- Removable screen between a robot's power board and the pump, filter and water hoses behind it. If a hose comes off, the spray must not reach the board.
- y from the middle, z above ground, mm.
- Space: between steel tower sides at y ±122, above a steel plate at z 340.
- Four M4 pillars end at its front face: y ±114, z 360 and 488.
- The board and its plugs reach up to z 471. A drip hood covers them from z 477 to 480. It reaches y ±90, and its rear edge lies 66 mm in front of the screen.
- Two leads cross from the wet side to the board, with their centres at z 510.
- It comes off through a rear door whenever the board is serviced.
- No load but its own weight and handling. 1,000 a year.

Nothing loads this screen, so it is as thin as still stays flat between four screws: 1.52 mm S235, laser cut and powder coated. At 242 × 159 mm it weighs about 0.46 kg and comes out with one hand.

Its upper edge stands at z 500, 20 mm above the drip hood, so a level jet from behind meets steel and not the gap under the hood. Both leads pass over that edge, and no hole in the screen has to be sealed.

Falling spray is another matter, and the screen can't stop it alone. Water that comes over the edge and drops 23 mm or more in the 66 mm to the hood, which is steeper than about 19°, passes under the hood and wets the board. That space needs a roof, but not one folded from the screen: besides the two leads, twelve cables run up through it to the drivers and switchgear above, and the screen would catch on them each time it comes off.

So the screen stays flat, and the hood's designer is asked to extend the hood 65 mm rearward, to 1 mm from the screen, and 32 mm on each side, to the tower sides. The fourteen cables then pass through the hood in slit grommets, in holes wide enough for their plugs. Water that finds the 1 mm slit runs down the screen, at least 66 mm behind the board. Until the hood has this roof, the need isn't met.

The other edges keep 1 mm from the tower sides and the plate below. That is enough for the coating and for easy removal, and it keeps the opening to a thin slit. It isn't watertight, and water standing on the plate could creep under it. The holes are 4.5 mm for M4, 7 mm from the side edges, and the corners are rounded to 3 mm so they don't cut hands.

CAD program (FreeCAD, mm):

```python
"""Splash wall, drawn lying flat: x here is the brief's y, y is its z above ground, and z = 0 is the rear face."""

import FreeCAD as App
import Part
from FreeCAD import Vector

SIDES = (-1, 1)
FOIL = 1.52
CLEAR = {3: 3.4, 3.5: 4, 4: 4.5, 5: 5.5, 6: 6.6, 8: 9}  # clearance holes by screw
TANK_BOTTOM = 340
TOWER_Y = 122
SPLASH_TOP = 500
SPLASH_GAP = 1
SPLASH_SCREWS = [(side * 114, z) for side in SIDES for z in (360, 488)]


def pierce(shape, spots, diameter):
    """Round holes through the sheet."""
    return shape.cut([Part.makeCylinder(diameter / 2, FOIL + 2, Vector(x, y, -1)) for x, y in spots])


half = TOWER_Y - SPLASH_GAP
bottom = TANK_BOTTOM + SPLASH_GAP
wall = Part.makeBox(2 * half, SPLASH_TOP - bottom, FOIL, Vector(-half, bottom, 0))
wall = wall.makeFillet(3, [e for e in wall.Edges if e.BoundBox.ZLength > FOIL / 2])
wall = pierce(wall, SPLASH_SCREWS, CLEAR[4])

result = wall
Part.show(result)
```
